A push-button box with an emergency stop sits ahead of the front cross pipe of a vehicle's rack. Two of these parts, 100 mm apart, carry it.

Measured forward from the cross pipe's axis:

- A clamp joint on that pipe grips this part from 28 to 50 mm. Its socket is made for 28 mm pipe.
- The box covers 21 to 117 mm. Its feet stand 14 mm above the joint's axis.
- Two M4 screws come down from inside the box, at 58 and 87 mm, and reach 6 mm below the feet. There is no access for nuts.
- A bought cap for a 20 mm bore closes the free end.

Someone may strike the box's front edge with 200 N. Production is 80 pieces a year, for dry indoor use.

A short length of ribbed 28 mm aluminium pipe fits the joint's socket and the end cap as it is, so sawing and two threads are all the work.

It is 93 mm long: from the socket's floor at 28 mm to 121 mm, so it supports the whole box and ends 4 mm ahead of it.

The M4 threads lie 30 and 59 mm from the jointed end, through one rib. There the metal is 4 mm thick from bore to outside, against about 1.7 mm between the ribs, and the screws pass right through it. The nearer thread's centre lies 8 mm from the joint.

If one stub took the whole 200 N at the box's front edge, 67 mm from the joint, the stress would be about 13,400 / 1,020 = 13 MPa there, and little more at the nearer thread.

The model, in build123d:

```python
"""Box stub.

z = 0 is the jointed end, 28 mm ahead of the cross pipe's axis; z points forward and x up, to the box.
"""

from math import sqrt
from build123d import *

PIPE_D, PIPE_CORE, PIPE_BORE, RIB_ROOT, RIB_TOP = 28, 23.4, 20, 8.4, 10.4
POST_X, INNER_X, FRONT_Y, BACK_Y = 440, 345, 215, 2015
SUB_Z, LOW_Z, HIGH_Z = 265, 381, 614
STATIONS = (770, 1440)
LOW_FRAME_Y = 780
TOP_RAIL_END = 440
OVERHANG = 17
STUB_Y = 94
JOINTS = {90: (21, 28, 50), 45: (33, 44, 68)}  # bolt, socket floor and mouth, from the other pipe's axis
RIM_TOP = 708
RIM_T = 1.5
SILL_TOP = 682
INSERT_RIM = 2
POST_TOP = RIM_TOP - RIM_T - INSERT_RIM
SOCKET = JOINTS[90][1]
PIPES = {
    "Front post": POST_TOP - LOW_Z + OVERHANG,
    "Rear post": POST_TOP - SUB_Z + OVERHANG,
    "Cross pipe": 2 * (POST_X - SOCKET),
    "Long rail": BACK_Y - FRONT_Y - 2 * SOCKET,
    "Inner cross pipe": 2 * (INNER_X - SOCKET),
    "Middle rail": STATIONS[1] - STATIONS[0] - 2 * SOCKET,
    "Upright": HIGH_Z - LOW_Z - 2 * SOCKET,
    "Outer leg": LOW_Z - SOCKET - SUB_Z + OVERHANG,
    "Inner leg": LOW_Z - SUB_Z - 2 * SOCKET,
    "Castor rail": BACK_Y - LOW_FRAME_Y - 2 * SOCKET,
    "Top rail": TOP_RAIL_END - FRONT_Y - SOCKET,
    "Left stay": POST_TOP - HIGH_Z - SOCKET,
    "Right stay": SILL_TOP - RIM_T - INSERT_RIM - HIGH_Z - SOCKET,
    "Diagonal": (HIGH_Z - LOW_Z) * sqrt(2) - 2 * JOINTS[45][1],
    "Box stub": FRONT_Y - SOCKET - STUB_Y,
}
BOX_FIX_Y = (128, 157)
STUB_FIX = [FRONT_Y - SOCKET - y for y in BOX_FIX_Y]
UP = (Align.CENTER, Align.CENTER, Align.MIN)


def rod(d, z0, z1, points=((0, 0),), plane=Plane.XY, mode=Mode.ADD):
    with Locations(plane.offset(z0)), Locations(*points):
        Cylinder(d / 2, z1 - z0, align=UP, mode=mode)


def bore(d, z0, z1, points=((0, 0),), plane=Plane.XY):
    rod(d, z0, z1, points, plane, Mode.SUBTRACT)


def rib_corners():
    """Root and top corner of the rib that points along +y."""
    return (RIB_ROOT / 2, sqrt(PIPE_CORE**2 - RIB_ROOT**2) / 2), (RIB_TOP / 2, sqrt(PIPE_D**2 - RIB_TOP**2) / 2)


def pipe_section(plane=Plane.XY):
    root, top = rib_corners()
    with BuildSketch() as rib:
        with BuildLine():
            Polyline((-top[0], top[1]), (-root[0], root[1]), (0, 0), root, top)
            ThreePointArc(top, (0, PIPE_D / 2), (-top[0], top[1]))
        make_face()
    with BuildSketch(plane) as sketch:
        Circle(PIPE_CORE / 2)
        with PolarLocations(0, 4):
            add(rib.sketch)
    return sketch.sketch


def make_pipe(name):
    with BuildPart() as part:
        extrude(pipe_section(), amount=PIPES[name])
        bore(PIPE_BORE, 0, PIPES[name])
    return part.part


with BuildPart() as part:
    add(make_pipe("Box stub"))
    bore(4, 0, PIPE_D, [(0, z) for z in STUB_FIX], Plane.YZ)

result = part.part
```
